Our customers' largest punches, size D, slide in the upper turret of the press. The turret is a tempered steel disc 95 mm thick, and it would wear, so each of the two D stations needs a replaceable lining. That makes 240 a year.

The station's bore in the disc is 124, right through. The tool's guide is 109.47 across and should run with 0.03 of play. At every hit it slides down by as much as 22 and comes back, up to 300 times a minute.

Shaped tools have a 6 mm key that stands about 4 out of the guide and points to the turret's centre. Tools are loaded from above, key and all. On the upper face stands a lifter spring, 112 to 121 across, which presses down with up to 850 N. Expect a little oil and some metal dust.

Wear and a 0.03 running fit call for a hard, ground surface, so the bush is 100Cr6, turned, hardened, and ground inside and out.

It is pressed into the disc: 124.07 outside for the 124 bore. That closes the inside by about 0.06. The bore is therefore ground to 109.56, so that it ends at 109.5 and gives the guide its 0.03.

The length is 95, the disc's full thickness. This guides the tool over the longest possible stretch, and the upper end lies flush as a seat for the spring.

A keyway 6.04 wide reaches 4.6 beyond the guide's surface. It runs from end to end, so the key can enter from above and travel with the stroke, and a broach can cut it before hardening. Behind it only 2.7 of the 7.3 wall is left, which is enough because the disc backs the bush all round.

The part in build123d (millimetres):

```python
"""Guide bush D."""

from collections import namedtuple
from math import acos, sin, tan
from build123d import *

TURRET_T = 95
Tool = namedtuple("Tool", "die guide point body stem thread head")
TOOLS = {"A": Tool(25.4, 25.4, 12.7, 19.7, 16, 10, 31.5), "B": Tool(47.6, 47.8, 31.7, 31.7, 28, 16, 56),
         "C": Tool(88.9, 69.85, 50.8, 50.8, 40, 24, 80), "D": Tool(125.4, 109.5, 88.9, 88.9, 56, 24, 112)}
ADD = Mode.ADD
CUT = Mode.SUBTRACT


def both(half):
    return (-half, half)


def pressed(d):
    """The diameter of a bush or pin that is pressed into a bore of d, about H7/s6."""
    return d + round(0.03 + d / 3400, 2)


def bush_bore(inside, outside):
    """The bore of a loose bush, which closes to inside when it is pressed into a bore of outside."""
    return inside + round((pressed(outside) - outside) * inside / outside, 2)


def oblong(us, vs, r=0):
    return [(us[0], vs[0], r), (us[1], vs[0], r), (us[1], vs[1], r), (us[0], vs[1], r)]


def outline(points):
    """The face inside the corners (u, v) or (u, v, radius)."""
    corners, runs = [Vector(p[0], p[1]) for p in points], []
    for k, corner in enumerate(corners):
        r = points[k][2] if len(points[k]) > 2 else 0
        if not r:
            runs.append([corner])
            continue
        back, on = (corners[k - 1] - corner).normalized(), (corners[(k + 1) % len(corners)] - corner).normalized()
        half = acos(back.dot(on)) / 2
        runs.append([corner + back * (r / tan(half)), corner + (back + on).normalized() * (r / sin(half) - r), corner + on * (r / tan(half))])
    edges = []
    for run, following in zip(runs, runs[1:] + runs[:1]):
        if len(run) == 3:
            edges.append(Edge.make_three_point_arc(*run))
        if (following[0] - run[-1]).length > 1e-6:
            edges.append(Edge.make_line(run[-1], following[0]))
    return Face(Wire(edges))


def extent(axis, span):
    low, high = sorted(span)
    return {"x": Plane.YZ.offset(low), "y": Plane.XZ.offset(-high), "z": Plane.XY.offset(low)}[axis], high - low


def prism(axis, span, shape, mode=ADD, spots=((0, 0),)):
    """Extrudes a face, or the outline through a list of corners, at each spot."""
    plane, amount = extent(axis, span)
    with BuildSketch(plane) as section:
        with Locations(*spots):
            add(outline(shape) if isinstance(shape, list) else shape)
    extrude(section.sketch, amount, dir=plane.z_dir, mode=mode)


def block(xs, ys, zs, mode=ADD, r=0):
    prism("z", zs, oblong(xs, ys, r), mode)


def turned(profile, mode=ADD):
    """Revolves corners (radius, z) about z."""
    with BuildSketch(Plane.XZ) as section:
        add(outline(profile))
    revolve(section.sketch, Axis.Z, mode=mode)


def stepped(start, steps, hole=0, lead=0.5):
    """A shaft or sleeve along z from start, by steps (diameter, up to z, radius in the shoulder there if any), with a lead-in at each end."""
    profile, z, root = [], start, []
    for (d, to, *radius), (following, *_) in zip(steps, [*steps[1:], [0]]):
        profile += [(d / 2, z, *root), (d / 2, to, *radius * (following > d))]
        z, root = to, radius * (following < d)
    inside = [(hole / 2, z), (hole / 2, start)]
    if lead:
        (r0, z0), (r1, z1) = profile[0], profile[-1]
        profile = [(r0 - lead, z0), (r0, z0 + lead), *profile[1:-1], (r1, z1 - lead), (r1 - lead, z1)]
    if lead and hole:
        inside = [(hole / 2 + lead, z), (hole / 2, z - lead), (hole / 2, start + lead), (hole / 2 + lead, start)]
    turned(profile + inside)


PUNCH_KEYWAY = (6.04, 4.6)


def keyway_to(size):
    return TOOLS[size].guide / 2 + PUNCH_KEYWAY[1]


def bush_d(size):
    return round(TOOLS[size].guide + 14)


size = "D"

with BuildPart() as bush:
    stepped(0, [(pressed(bush_d(size)), TURRET_T)], bush_bore(TOOLS[size].guide, bush_d(size)))
    block((0, keyway_to(size)), both(PUNCH_KEYWAY[0] / 2), (0, TURRET_T), CUT)  # for a shaped tool's key

result = bush.part
```
